Each wrist seam of a kiosk robot is held by a ring of six M3 countersunk screws, which must be hidden from view and kept from milk and wet cloths, yet be reached by a technician without tools for the cover. The screws' 6.7 mm heads lie 0.2 mm deep in the middle of a groove 73 mm in diameter and 9.5 mm wide, between shoulders 75 mm across. The last 0.5 mm of that width is the open gap of the seam, 3 mm deep. Nothing moves across the groove, the cover has to pass over a 75 mm shoulder to get there, and with four seams per arm 3,200 are needed a year.

An endless rubber ring that grips by its own stretch needs no fastener and rolls off by hand. I mould it in black nitrile, which stands milk fat.

The bore is 71.2 mm, 1.8 mm under the groove, so it sits with 2.5% of stretch. Passing the shoulder takes 75 / 71.2, about 5%, which is easy for nitrile. At 9 mm wide it covers the screw heads with more than 1 mm on each side and leaves 0.5 mm of the groove free for tolerance, over the open gap of the seam.

The section is 2.4 mm thick, with 0.5 mm radii on the outer edges. On the seam it stands about 1.4 mm above the shoulders. That gives fingers a hold, but it also leaves a small step for the cloth. It is a press on the collar, not a watertight joint. Nor does it cover the open gap: milk can run in there and creep between the two parts of the seam to the screws, so as drawn they are not kept from milk. The gap must be filled with food-grade silicone, level with the floor of the groove and set before the ring goes on, and filled afresh whenever the seam has been opened.

The part in CadQuery (millimetres):

```python
"""Wrist band."""

import cadquery as cq

BAND_T, BAND_STRETCH = 1.5, 1.8  # its bore is moulded this much under the collar; drawn as moulded, it stands 0.9 proud of the barrel when stretched on

# J4, J5 and J6
barrel, band = 76, 9
collar = barrel - 2 * BAND_T

bore = collar - BAND_STRETCH

result = (
    cq.Workplane("XY")
    .cylinder(band, barrel / 2)
    .edges("%CIRCLE")
    .fillet(0.5)
    .faces(">Z")
    .workplane(origin=(0, 0, 0))
    .hole(bore)
)
```
